- Link between shoulder and elbow of a robot arm that carries 10 kg. The two joint axes are parallel, 607 mm apart.
- Datum: end face of the shoulder's neck; z toward the elbow. The elbow's neck ends at z = 420 mm, on the same axis.
- Shoulder neck: 150 mm outside, 136 mm bore, 12 mm deep, with twelve radial M4 screws and a 4 mm dowel.
- Elbow neck: 116 mm outside, 102 mm bore, 12 mm deep, with eight M4 screws and a 4 mm dowel, opposite the first.
- In both necks, screws and dowel lie 5 mm from the end face. The screws are evenly spaced, with the dowel midway between two of them. They are 12 mm long, and their heads lie flush in a band 2 mm deep round the neck, which a rubber ring fills.
- Bending: 335 N m at the shoulder, falling to 166 N m at the elbow.
- A 5 mm harness with its plugs runs through.
- Wiped with kitchen cleaners; no pockets for grease.
- One per arm, 100 a year.

The link needs stiffness, a clear inside and a smooth outside. A round tube gives all three, but its ends differ in diameter and need thick rims. So I cast it in A356, in sand on one core, and turn only the ends.

The outside runs from 150 mm through a waist of about 107 mm to 116 mm, with a 4.5 mm wall. Even if the full 335 N m reached the waist, the stress there would be 335,000 / 35,600 = 9.4 MPa, and the link would bend by less than 0.25 mm.

Each end has an 11 mm spigot, 0.08 mm smaller than its neck. Its wall is 8 mm thick, and the radial M4 screws hold in 7 mm of thread. One dowel hole at each end fixes the angle between the joints.

The ends are open at 120 and 86 mm. The core rests in both openings, and the harness plugs pass through them later. Paint closes the cast skin.

CAD program (CadQuery, mm):

```python
"""Upper arm. z = 0 is the axis of the shoulder joint, J2; the end face of the shoulder's neck is at z = 104."""

import cadquery as cq

UPPER_ARM = 607
LEAD = 0.5
SPIGOT_FIT = 0.08  # play of a spigot in its neck
NECK_L = dict(d=150, bore=136, depth=12, screw=4, count=12, edge=5)
NECK_M = dict(d=116, bore=102, depth=12, screw=4, count=8, edge=5)
J2_HOUSING = dict(neck=NECK_L, out=104)
J3_HOUSING = dict(neck=NECK_M, out=83)
SPIGOT_WALL = 8
UPPER_ARM_WAIST = ((200, 130), (320, 112), (430, 107))  # distance from J2, diameter
UPPER_ARM_WALL = 4.5


def upper_arm_body(wall=0):
    """The waisted outside between the two seams, or the room inside it; z is the distance from J2."""
    inset = 2 * wall
    rows = [
        (J2_HOUSING["out"] + inset, NECK_L["d"] - inset / 4),
        *UPPER_ARM_WAIST,
        (UPPER_ARM - J3_HOUSING["out"] - inset, NECK_M["d"] - inset / 4),
    ]
    points = [(d / 2 - wall, z) for z, d in rows]
    return (
        cq.Workplane("XZ")
        .moveTo(*points[0])
        .spline(points[1:], includeCurrent=True)
        .lineTo(0, rows[-1][0])
        .lineTo(0, rows[0][0])
        .close()
        .revolve(360, (0, 0, 0), (0, 1, 0))
    )


def spigot(neck):
    """A spigot, still solid, with its radial holes; the seam is at z = 0 and the spigot lies below."""
    d = neck["bore"] - SPIGOT_FIT
    body = cq.Workplane("XY").circle(d / 2).extrude(1 - neck["depth"]).faces("<Z").edges().chamfer(LEAD)
    hole = (
        cq.Workplane("YZ", origin=(d / 2 + 0.5, 0, -neck["edge"]))
        .circle(neck["screw"] / 2)
        .extrude(-(SPIGOT_WALL + 1.5))
    )
    screws = [(180 + 360 * k) / neck["count"] for k in range(neck["count"])]
    dowel = 0  # it lets link and neck meet in one way only, which keeps the two joint axes parallel
    for angle in [*screws, dowel]:
        body = body.cut(hole.rotate((0, 0, 0), (0, 0, 1), angle))
    return body


# neck, z of the seam, turn about y
UPPER_ARM_ENDS = (
    (NECK_L, J2_HOUSING["out"], 0),
    (NECK_M, UPPER_ARM - J3_HOUSING["out"], 180),
)

arm = upper_arm_body().cut(upper_arm_body(UPPER_ARM_WALL))
for neck, z, turn in UPPER_ARM_ENDS:  # spigots
    bore = (
        cq.Workplane("XY", origin=(0, 0, -neck["depth"]))
        .circle(neck["bore"] / 2 - SPIGOT_WALL)
        .extrude(neck["depth"] + 20)
    )
    arm = arm.union(spigot(neck).rotate((0, 0, 0), (0, 1, 0), turn).translate((0, 0, z)))
    arm = arm.cut(bore.rotate((0, 0, 0), (0, 1, 0), turn).translate((0, 0, z)))

result = arm
```
